The glass-side housing of a window robot's outdoor unit, splashed with detergent; 20,000 a year. Heights count from 0.5 mm off the glass, positions from the centre. At (±38.5, ±46) sit ring magnets, 50 x 16 x 10 mm, from height 6.5, each pulled glassward with up to 50 N. Those at (38.5, 46) and (-38.5, -46) turn north to the glass, the other two south. A 6 mm shaft through each needs a 12 x 3 mm seal and an 8 mm bush, and turns a 75 mm disc whose back rises to 5.0. Two roller holders, 42 x 21.6 mm, welded to the floor from inside at x ±73, carry the pull. An inner frame stands at 14.5 on (0, ±69.7) and (±46, 0), and must line up with the shafts. The cover meets it at 17.5, with screws at (±82.5, ±66). Bumpers slide 2.5 mm at (±64, ±76), carry rollers at (±85, ±95) and work microswitches at (±68.7, ±62.5). Four more rollers turn on pins at (±97, ±35). Nozzles of 4.7 mm sit at (-21, -10) and (21, 10), a pump's screws at (±9, -30), a hose coupling at (-22, 0). In the side wall at x -98, a rocker switch, 15 x 10.5 mm, at y -12 and a charging socket at y 6.5 straddle the seam. A motor's pinion hangs at (31.7, 0), from height 17.9, and must not slip off its shaft.

So many seats in fixed relation call for one moulding, in PC-ABS for stiffness and toughness; its resistance to the detergent needs a test.

The floor is 2.5 mm thick, from 4 to 6.5. The discs need 76 mm recesses up to 5.2, which leaves only 1.3 mm over them. Rings 7 mm high locate the magnets there, and once bonded in, the magnets stiffen the thin floor. Through each magnet's bore stands a 15.6 mm boss with the seal's seat below and the bush's above, on one axis.

Two of the frame's four posts carry collars, one round and one slotted, so the frame lines up without binding. Square posts, 6 mm wide, guide and stop the bumpers. Screws sink into wells from the glass side. A lip 1.2 mm high laps the cover's seam against splashes, and posts at the sides take the rollers' pins. The lip stops for 57 mm at the switch and socket, and at the four slots through which the bumpers reach in. Splashes can enter there, so the finished unit needs a splash test.

CAD program (build123d, mm):

```python
"""Cleaner base."""

import functools
import math
from build123d import *

WALL = 2
DRAFT = 0.6
BOSS_D = 6.4
PILOT_D = 2.3
SMALL_BOSS_D = 4.8
SMALL_PILOT_D = 1.7
WELL_D, WELL_BORE, WELL_FLOOR, WELL_HOLE_D = 10, 6.8, 2.5, 3.7  # hollow boss that sinks a case screw
COLLAR_H = 1.5  # its collar, which centres the boss above
SHUT_OFF = 3  # lean of the faces on which a mould's halves shut
HALF = 98.5
DIMPLE_D = 2.5
DIMPLE_DEEP = 0.6
BUMPER_TRAVEL = 2.5
GUIDE_X, GUIDE_Y, GUIDE_W, GUIDE_H = 64, 76, 6, 7.4  # square post that carries a bumper
TROUGH_W = 9.6
TROUGH_END = GUIDE_Y - GUIDE_W / 2 - 0.08 - WALL  # works the bumper's switch
ROLLER_ROOM = 13.2
POST_D, POST_Z = 6, 8.3
PIN_TAIL_D = 2.5
PIN_TIP_Z = 14.5
MAGNET_AT = (38.5, 46)
MAGNET_D = 50
MAGNET_H = 10
SWITCH_T = 5.8
SWITCH_PITCH = 6.5
SWITCH_HOLE = 2
BUMPER_SWITCH = (68.7, TROUGH_END - 8.4)
ROCKER_CUT = (13.5, 8.5)
SOCKET_RIM = (10.5, 9.5, 0.8)
SOCKET_CUT = (9.3, 8.3)
C_FACE_Z = 4
C_FLOOR_Z = 6.5
C_SEAM_Z = 17.5
C_SIDE_X, C_KNEE_Y, C_SLANT, C_STEP_Y = 98, 35, 10.5, 77
C_END_X = 86.5
C_END_Y = 92.8
C_END_R = 16
C_CORNER_ROLLER, C_SIDE_ROLLER = (85, 95), (97, 35)
C_COVER_SCREW, C_FRAME_SCREWS = (82.5, 66), [(0, 69.7), (0, -69.7), (46, 0), (-46, 0)]
C_DIMPLE_AT, POLE_MARK_AT = (64, 87), (59.5, 25)
C_LIP_INSET, C_LIP_H = 1.15, 1.2  # lap at the seam, against splashes
IDLER_X = 73
IDLER_Z = 8.5
IDLER_D = 18
GLASS_Z = IDLER_Z - IDLER_D / 2
PAD_PROUD = 0.8
PAD_FLOAT = 1.7
PAD_D = 75
PAD_T = 1.5
HOOK_T = 0.75
DISC_T = 1.6
PAD_Z = GLASS_Z - PAD_PROUD
DISC_Z = PAD_Z + PAD_T + 2 * HOOK_T
SEAL_D = 12
SEAL_H = 3
SEAL_Z = 10.4
BUSH_D = 8
RING_BORE = 16
BUSH_Z = C_FLOOR_Z + MAGNET_H
MODULE = 1
GEAR_TEETH = 77
PINION_TEETH = 16
GEAR_Z = 18.1
PINION_Z = GEAR_Z - 0.2
PINION_X = MAGNET_AT[0] - math.sqrt((MODULE * (GEAR_TEETH + PINION_TEETH) / 2) ** 2 - MAGNET_AT[1] ** 2)
FRAME_Z, FRAME_FOOT_Z, PILOT_PLAY = 23.2, 14.5, 0.1
HOLDER_X = 21
HOLDER_MID_X = 12.9
HOLDER_Y = 10.8
NOZZLES = [(-21, -10), (21, 10)]
NOZZLE_D = 4.7
TANK_OUTLET = (-22, 0)
COUPLING_PEG_D = 4
PUMP_SCREWS = [(9, -30), (-9, -30)]
PUMP_EAR_Z = 12
C_ROCKER_AT, C_SOCKET_AT = (1.5 - C_SIDE_X, -12, 19), (0.4 - C_SIDE_X, 6.5, C_SEAM_Z + SOCKET_CUT[1] / 2)
LOW = (Align.CENTER, Align.CENTER, Align.MIN)
CUT = Mode.SUBTRACT


def lean(height, angle=DRAFT):
    return abs(height) * math.tan(math.radians(angle))


def quad(x, y):
    return [(x, y), (-x, y), (-x, -y), (x, -y)]


def opposite(*points):
    return [*points, *[(-x, -y) for x, y in points]]


def rect(x0, x1, y0, y1, r=0):
    with BuildSketch() as sketch:
        with Locations(((x0 + x1) / 2, (y0 + y1) / 2)):
            RectangleRounded(abs(x1 - x0), abs(y1 - y0), r) if r else Rectangle(abs(x1 - x0), abs(y1 - y0))
    return sketch.faces()


def centred(x, y, length, width, r=0):
    return rect(x - length / 2, x + length / 2, y - width / 2, y + width / 2, r)


def left_right(faces):
    return [*faces, *[face.mirror(Plane.YZ) for face in faces]]


def both_ends(faces):
    return [*faces, *[face.rotate(Axis.Z, 180) for face in faces]]


def pad(faces, z0, z1, draft=DRAFT, mode=Mode.ADD):
    """Extrudes outlines from z0 to z1; they narrow on the way by the draft."""
    facing = [face if face.normal_at().Z > 0 else -face for face in faces]
    prisms = [extrude(face, abs(z1 - z0), taper=draft, mode=Mode.PRIVATE) for face in facing]
    prisms = [Pos(0, 0, z0) * (prism if z1 > z0 else prism.mirror(Plane.XY)) for prism in prisms]
    return prisms[0] if mode == Mode.PRIVATE else add(prisms, mode=mode)


def pins(points, d, z0, z1, draft=DRAFT, mode=Mode.ADD):
    """Round bosses or holes, d across at z0, that narrow toward z1 by the draft."""
    radii = [d / 2, d / 2 - lean(z1 - z0, draft)][:: 1 if z1 > z0 else -1]
    with Locations(*[(x, y, min(z0, z1)) for x, y in points]):
        if draft:
            return Cone(*radii, abs(z1 - z0), align=LOW, mode=mode)
        return Cylinder(d / 2, abs(z1 - z0), align=LOW, mode=mode)


def holes(points, d, z0, z1, draft=0):
    return pins(points, d, z0, z1, draft, CUT)


def turned(*profile, at=((0, 0),), mode=Mode.ADD):
    """Revolves a profile of (radius, z) about Z, at each of the given places."""
    with BuildPart() as ring:
        with BuildSketch(Plane.XZ):
            Polygon(*profile, align=None)
        revolve(axis=Axis.Z)
    with Locations(*at):
        return add(ring.part, mode=mode)


def stacked(*levels, mode=Mode.ADD):
    """A ruled loft through (outline, z) levels."""
    return loft([Pos(0, 0, z) * faces[0] for faces, z in levels], ruled=True, mode=mode)


def tapered_plan(side, knee, slant, end, inset, r):
    """Parallel sides that turn in by the slant beyond the knee, and square ends."""
    knee -= lean(inset, slant / 2)
    corner = (side - inset - lean(end - inset - knee, slant), end - inset)
    right = [(corner[0], -corner[1]), (side - inset, -knee), (side - inset, knee), corner]
    with BuildSketch() as sketch:
        Polygon(*right, *[(-x, -y) for x, y in right], align=None)
        if r:
            fillet([v for v in sketch.vertices() if abs(v.Y) > knee + 1], r)
    return sketch.faces()


def screw_wells(points, under, top):
    """Counterbores from the glass side, with a clearance hole through their floor."""
    holes(points, WELL_BORE, under, top - WELL_FLOOR, DRAFT)
    holes(points, WELL_HOLE_D, top - WELL_FLOOR, top)


def collars(points, top):
    inner, outer = BOSS_D / 2 + 0.4, WELL_D / 2 - 0.3
    turned((inner, top), (outer, top), (outer - 0.03, top + COLLAR_H), (inner + 0.15, top + COLLAR_H), (inner, top + COLLAR_H - 0.6), at=points)


def guide_posts(floor):
    """Square posts that guide and stop the bumpers, and seat their springs, which slip down a lead-in."""
    top, half = floor + GUIDE_H, GUIDE_W / 2
    for x, y in quad(GUIDE_X, GUIDE_Y):
        pad(centred(x, y, GUIDE_W, GUIDE_W), floor, top - 1)
        rest = 2 * (half - lean(GUIDE_H - 1))
        stacked((centred(x, y, rest, rest), top - 1), (centred(x, y - math.copysign(0.3, y), rest - 0.1, rest - 0.7), top))
    holes(quad(GUIDE_X, GUIDE_Y), PILOT_D + 0.08, top, floor + 0.5, DRAFT)


def switch_pegs(switches, floor):
    peg = SWITCH_HOLE / 2 - 0.05
    turned((0, floor), (peg, floor), (peg, floor + SWITCH_T - 0.4), (peg - 0.3, floor + SWITCH_T), (0, floor + SWITCH_T), at=[(x + dx, y) for x, y in switches for dx in (-SWITCH_PITCH / 2, SWITCH_PITCH / 2)])


def roller_seats(points):
    """Room for the rollers, and the holes that their pins are pressed into."""
    holes(points, ROLLER_ROOM, 1, POST_Z, DRAFT)
    bore = PIN_TAIL_D / 2 - 0.025
    turned((0, POST_Z), (bore + 0.15, POST_Z), (bore + 0.04, POST_Z + 0.3), (bore, PIN_TIP_Z - 3.2), (bore, PIN_TIP_Z - 0.3), (bore - 0.1, PIN_TIP_Z + 1), (0, PIN_TIP_Z + 1), at=points, mode=CUT)


def wall_notches(wall_y, floor, top):
    """Slots in a base's end walls, through which the bumpers' troughs reach in."""
    wider = lean(top - floor, SHUT_OFF)
    half = TROUGH_W / 2 + 0.6 + wider
    with BuildPart() as notches:
        pad(both_ends(left_right(rect(GUIDE_X - half, GUIDE_X + half, wall_y - WALL - 3 - wider, wall_y + 0.1 + wider))), top, floor, SHUT_OFF)
    return notches.part


def cleaner_sides(inset):
    return tapered_plan(C_SIDE_X, C_KNEE_Y, C_SLANT, C_STEP_Y, inset, 0)


def cleaner_ends(inset):
    return centred(0, 0, 2 * (C_END_X - inset), 2 * (C_END_Y - inset), C_END_R - inset)


def cleaner_body(*levels):
    """The wide middle and the narrower, round-cornered ends, through (inset, z) levels."""
    stacked(*[(cleaner_ends(inset), z) for inset, z in levels])
    for (a, z0), (b, z1) in zip(levels, levels[1:]):
        (inset, wide), narrow = ((a, z0), z1) if a < b else ((b, z1), z0)
        pad(cleaner_sides(inset), wide, narrow, math.degrees(math.atan(abs(b - a) / abs(z1 - z0))))


def holder_outline(grow):
    tip = 2.6 + grow / 2
    right = [(HOLDER_MID_X + grow / 2, -HOLDER_Y - grow), (HOLDER_X + min(grow, 0.2), -tip - grow), (HOLDER_X + min(grow, 0.2), tip + grow), (HOLDER_MID_X + grow / 2, HOLDER_Y + grow)]
    with BuildSketch() as sketch:
        Polygon(*right, *[(-x, -y) for x, y in right], align=None)
        fillet(sketch.vertices(), 2.5 + grow)
    return sketch.faces()


def side_notch(at, width, reach, x0, x1, mode=CUT):
    """A notch in the switch side of the cleaner, from the seam to the height reach."""
    pad(rect(x0, x1 + lean(reach - C_SEAM_Z), at[1] - width / 2, at[1] + width / 2), C_SEAM_Z, reach, mode=mode)


def rocker_notches(way):
    """Half of the rocker's recess and cut-out: the base's (-1) or the cover's (1)."""
    x, _, z = C_ROCKER_AT
    with BuildPart() as notches:
        side_notch(C_ROCKER_AT, 16, z + way * 9.5, -C_SIDE_X - 0.6, x, Mode.ADD)
        side_notch(C_ROCKER_AT, ROCKER_CUT[1] + 0.2, z + way * ROCKER_CUT[0] / 2, x - 0.5, x + 3.5, Mode.ADD)
        if way > 0:
            side_notch(C_SOCKET_AT, SOCKET_CUT[0] + 0.1, C_SEAM_Z + SOCKET_CUT[1], -C_SIDE_X - 0.6, x + 3.5, Mode.ADD)
            side_notch((0, 0), 53, z + 8.5, -C_SIDE_X - 0.6, C_SOCKET_AT[0], Mode.ADD)  # field for the label
        else:
            side_notch(C_SOCKET_AT, SOCKET_RIM[0] + 1, C_SEAM_Z - 1, -C_SIDE_X - 0.6, C_SOCKET_AT[0], Mode.ADD)
    return notches.part


def cleaner_notches():
    return wall_notches(C_END_Y, C_FLOOR_Z, C_SEAM_Z + C_LIP_H + 0.5)


def seam_lip():
    """The base's half of the lap; it stops beside the rocker and the socket."""
    top = C_SEAM_Z + C_LIP_H
    with BuildPart() as lip:
        for inset, mode in ((C_LIP_INSET, Mode.ADD), (WALL, CUT)):
            for outline in (cleaner_ends, cleaner_sides):
                pad(outline(inset), C_SEAM_Z, top, 0, mode)
        pad(rect(-HALF, 0, -28.4, 28.4), C_SEAM_Z, top, 0, CUT)
    return lip.part


def frame_pilots():
    """Collars for two of the frame's legs, one round and one a slot: they line up the upper bushes with the lower ones."""
    (round_one, slotted), top = C_FRAME_SCREWS[:2], FRAME_FOOT_Z + COLLAR_H
    bore = BOSS_D - 2 * lean(FRAME_Z - top) + PILOT_PLAY
    pins([round_one, slotted], WELL_D - 0.6, FRAME_FOOT_Z, top, 0)
    holes([round_one], bore, top, FRAME_FOOT_Z, DRAFT)
    with BuildSketch(mode=Mode.PRIVATE) as slot:
        with Locations(slotted):
            SlotOverall(bore + 0.6, bore, rotation=90)
    pad(slot.faces(), top, FRAME_FOOT_Z, mode=CUT)


@functools.cache
def make_cleaner_base():
    discs, corners, posts = quad(*MAGNET_AT), quad(*C_COVER_SCREW), quad(*C_SIDE_ROLLER)
    scallops = quad(C_CORNER_ROLLER[0], C_CORNER_ROLLER[1] - BUMPER_TRAVEL)
    foot = lean(C_SEAM_Z - C_FLOOR_Z)
    with BuildPart() as room:
        cleaner_body((WALL + foot, C_FLOOR_Z), (WALL, C_SEAM_Z))
        holes(posts + scallops, ROLLER_ROOM + 3.4, C_FLOOR_Z, POST_Z + 1.6, DRAFT)
        holes(posts, POST_D + 0.4, POST_Z, C_SEAM_Z, DRAFT)
        pad(rect(-HALF, C_ROCKER_AT[0] + 1.6, C_ROCKER_AT[1] - 10, C_ROCKER_AT[1] + 9), C_FLOOR_Z, C_SEAM_Z, mode=CUT)
    with BuildPart() as base:
        cleaner_body((2.4, C_FACE_Z), (foot, C_FLOOR_Z), (0, C_SEAM_Z))
        pins(posts, POST_D, C_SEAM_Z, POST_Z)
        add(room.part, mode=CUT)
        add(seam_lip())
        add([cleaner_notches(), rocker_notches(-1)], mode=CUT)
        holes(discs, PAD_D + 1, C_FACE_Z, DISC_Z + DISC_T + PAD_FLOAT + 0.2)
        turned((MAGNET_D / 2 + 0.15, C_FLOOR_Z), (MAGNET_D / 2 + 1.7, C_FLOOR_Z), (MAGNET_D / 2 + 1.6, BUSH_Z - 3), (MAGNET_D / 2 + 0.3, BUSH_Z - 3), at=discs)
        pins(discs, RING_BORE - 0.4, C_FLOOR_Z, BUSH_Z)
        seal, bush, step = SEAL_D / 2, BUSH_D / 2, SEAL_Z + SEAL_H
        turned((0, C_FACE_Z), (seal + 0.2, C_FACE_Z), (seal + 0.1, SEAL_Z - 0.4), (seal, SEAL_Z), (seal, step), (bush, step), (bush, BUSH_Z), (0, BUSH_Z), at=discs, mode=CUT)
        for points, top in ((corners, C_SEAM_Z), (C_FRAME_SCREWS, FRAME_FOOT_Z)):
            pins(points, WELL_D - 0.3, C_FLOOR_Z, top)
            screw_wells(points, C_FACE_Z, top)
        collars(corners, C_SEAM_Z)
        frame_pilots()
        guide_posts(C_FLOOR_Z)
        switch_pegs(quad(*BUMPER_SWITCH), C_FLOOR_Z)
        pins([TANK_OUTLET], COUPLING_PEG_D, C_FLOOR_Z, C_FLOOR_Z + 3.5)
        pins(opposite(POLE_MARK_AT), DIMPLE_D, C_FLOOR_Z, C_FLOOR_Z + 0.8, 0)  # mark the two magnets that turn north to the glass
        pins(PUMP_SCREWS, SMALL_BOSS_D, C_FLOOR_Z, PUMP_EAR_Z)
        holes(PUMP_SCREWS, SMALL_PILOT_D, C_FLOOR_Z - 0.3, PUMP_EAR_Z)
        pad(both_ends([Pos(IDLER_X, 0) * f for f in holder_outline(0.15)]), C_FACE_Z, C_FLOOR_Z, 0, CUT)
        holes(NOZZLES, NOZZLE_D + 0.1, C_FACE_Z, C_FLOOR_Z)
        turned((2.3, C_FLOOR_Z), (3.7, C_FLOOR_Z), (3.55, PINION_Z - 0.5), (2.45, PINION_Z - 0.5), at=[(PINION_X, 0)])  # keeps the pinion on its shaft
        holes(quad(*C_DIMPLE_AT), DIMPLE_D, C_FACE_Z, C_FACE_Z + DIMPLE_DEEP)
        holes(scallops, ROLLER_ROOM - 0.4, 1, POST_Z, DRAFT)
        roller_seats(posts)
    return base.part


result = make_cleaner_base()
```
